We need the rotating top of a small outrunner motor: it joins the magnet ring to the shaft and carries the propeller. All heights are from the motor's mounting face, along its axis.

- Magnet ring: bore 26 mm, outside 28 mm, top edge at 16.3 mm; it is bonded on.
- Magnets: they end at 14.5 mm, inside the ring.
- Shaft: a 5.03 mm seat starts above a 7 mm collar at 16.8 mm and ends at 19.7 mm.
- Propeller: its 13.5 mm hub is clamped down at 20 mm.
- Windings: they reach 16 mm high, out to radius 10.1 mm, and need cooling air.

It turns at up to 20,000 rpm, passes 0.1 N m and lifts 7.6 N. Rain may get in. Each aircraft has four motors, which makes 1,600 a year.

At 20,000 rpm the ring must run true to the shaft. So the bell is turned, with the spigot for the ring and the bore for the shaft cut in one chucking. The 25.96 mm spigot leaves 0.02 mm all round for adhesive. The 5.00 mm bore grips the 5.03 mm seat by 0.03 mm.

The web's underside is at 16.8 mm, level with the shaft's collar and 0.8 mm above the windings. The web is 1 mm thick at the rim and 1.8 mm at the hub. The hub rises to 20 mm, so it grips the shaft over 2.6 mm, clear of the chamfers, and gives the propeller a flat face.

Six curved windows, 3.6 mm wide, lie over the windings and let air through. The spokes between them are about 3 mm wide. At radius 9.4 mm the peak torque puts only 0.1 / 0.0094 / 6 = 1.8 N on each, so 6061 is ample and keeps the spinning mass low.

The model, in CadQuery:

```python
"""Motor bell."""

import math

import cadquery as cq

EDGE = 0.3
BELL_D = 28
RING_Z = (5.5, 16.3)
SPIGOT_Z = 14.7
SPIGOT_D = 25.96
BELL_BORE, BELL_WEB_Z, BELL_RIM_Z, BELL_CONE_Z, BELL_TOP, BELL_HUB_D = 24, 16.8, 17.8, 18.6, 20, 13
WINDOWS, WINDOW_R, WINDOW_W, WINDOW_ARC = 6, 9.4, 3.6, 20
SHAFT_D = 5


def turned(profile):
    """A half section in (radius, z), revolved about z."""
    return cq.Workplane("XZ").polyline(profile).close().revolve(360, (0, 0, 0), (0, 1, 0))


def bell_profile():
    spigot, rim, hub = SPIGOT_D / 2, BELL_D / 2, BELL_HUB_D / 2
    return [(spigot - EDGE, SPIGOT_Z), (spigot, SPIGOT_Z + EDGE), (spigot, RING_Z[1]), (rim, RING_Z[1]), (rim, BELL_RIM_Z - EDGE), (rim - EDGE, BELL_RIM_Z), (hub, BELL_CONE_Z), (hub, BELL_TOP)]


def window():
    """A slot along an arc, centred on +x."""
    inner, outer = WINDOW_R - WINDOW_W / 2, WINDOW_R + WINDOW_W / 2
    c, s = math.cos(math.radians(WINDOW_ARC / 2)), math.sin(math.radians(WINDOW_ARC / 2))
    tip_x, tip_y = WINDOW_R * c - WINDOW_W / 2 * s, WINDOW_R * s + WINDOW_W / 2 * c
    return (
        cq.Workplane("XY", origin=(0, 0, BELL_WEB_Z))
        .moveTo(outer * c, -outer * s)
        .threePointArc((outer, 0), (outer * c, outer * s))
        .threePointArc((tip_x, tip_y), (inner * c, inner * s))
        .threePointArc((inner, 0), (inner * c, -inner * s))
        .threePointArc((tip_x, -tip_y), (outer * c, -outer * s))
        .close()
        .extrude(BELL_TOP - BELL_WEB_Z)
    )


bell = turned([*bell_profile(), (SHAFT_D / 2, BELL_TOP), (SHAFT_D / 2, BELL_WEB_Z + EDGE), (SHAFT_D / 2 + EDGE, BELL_WEB_Z), (BELL_BORE / 2, BELL_WEB_Z), (BELL_BORE / 2, SPIGOT_Z)])
for i in range(WINDOWS):
    bell = bell.cut(window().rotate((0, 0, 0), (0, 0, 1), i * 360 / WINDOWS))

result = bell
```
